Four of these carry the fuel tank of a drone above its electronics, and hold up the thin plastic cover between the two. Heights are from the deck, a 2 mm plate.
- Foot: on the deck over a 4.5 mm hole, held by an M4 x 10 screw from below.
- Top: the cover's underside lies at 69.5 mm and rests here. It has a 7 mm hole, through which a 6 mm metal sleeve stands on the same face.
- An M4 screw comes down through tank and sleeve and reaches 8.8 mm below that face.
- The tank is taken off for service; the foot's joint must not loosen when its screw is turned.
- Load: a full tank of 3 kg at 3 g sideways, so 22 N at the top of each.
- 240 a year.

The top face has two jobs: it takes the sleeve's clamping force, and it supports the cover round a 7 mm hole. A 12 mm bar leaves a ring about 2.2 mm wide under the plastic, and 1.5 mm at the spanner flats.

The same diameter steadies the foot. The side load gives 22 × 69.5 = 1.5 N m, and tipping over the foot's edge, 5.7 mm out, takes about 270 N of screw tension, far less than a tightened M4 holds.

I turn it from 6061-T6, faced to 69.5 mm and tapped M4 at both ends. The threads are 10 mm deep, enough for the 8.8 mm that the upper screw needs. At the top are two flats, 10 mm across and 8 mm long. A spanner on them holds the post while the foot's screw is tightened with thread locker. The cover hides them later, but the tank's screw goes in dry, so the foot stays tight when it is turned.

The part in OpenSCAD (millimetres):

```openscad
// Tank post.

$fn = 96;
eps = 0.01;

THREAD = 4;
PITCH = 0.7;
CORE = 3.3;  // tap drill
RUN_OUT = 3;  // pitches of drilled hole under a blind thread
CANOPY_CROWN = [[19, 146, 154], [71, 138, 146]];
CANOPY_WALL = 1.5;
POST_D = 12;
POST_TAP = 10;
POST_L = CANOPY_CROWN[1][0] - CANOPY_WALL;
FLATS_AF = 10;  // for a spanner: across and length
FLATS_L = 8;

module rod(d, z0, z1) {
    translate([0, 0, z0])
        cylinder(d = d, h = z1 - z0);
}

module slab(x0, x1, y0, y1, z0, z1) {
    translate([x0, y0, z0])
        cube([x1 - x0, y1 - y0, z1 - z0]);
}

// A blind thread into -z, with the drilled hole under it.
module tapped(d, depth) {
    rod(d, -depth, eps);
    rod(CORE, -depth - RUN_OUT * PITCH, eps);
}

module post(d, length, thread, depth) {
    difference() {
        rotate_extrude()
            polygon(concat(post_outline(d, length), [[0, length], [0, 0]]));
        translate([0, 0, length])
            tapped(thread, depth);
        rotate([180, 0, 0])
            tapped(thread, depth);
    }
}

module spanner_flats(top) {
    for (a = [0, 180])
        rotate([0, 0, a])
            slab(-FLATS_AF, FLATS_AF, FLATS_AF / 2, FLATS_AF, top - FLATS_L, top + eps);
}

function post_outline(d, length) = [
    [d / 2 - 0.3, 0],
    [d / 2, 0.3],
    [d / 2, length - 0.3],
    [d / 2 - 0.3, length]
];

difference() {
    post(POST_D, POST_L, THREAD, POST_TAP);
    spanner_flats(POST_L);
}
```
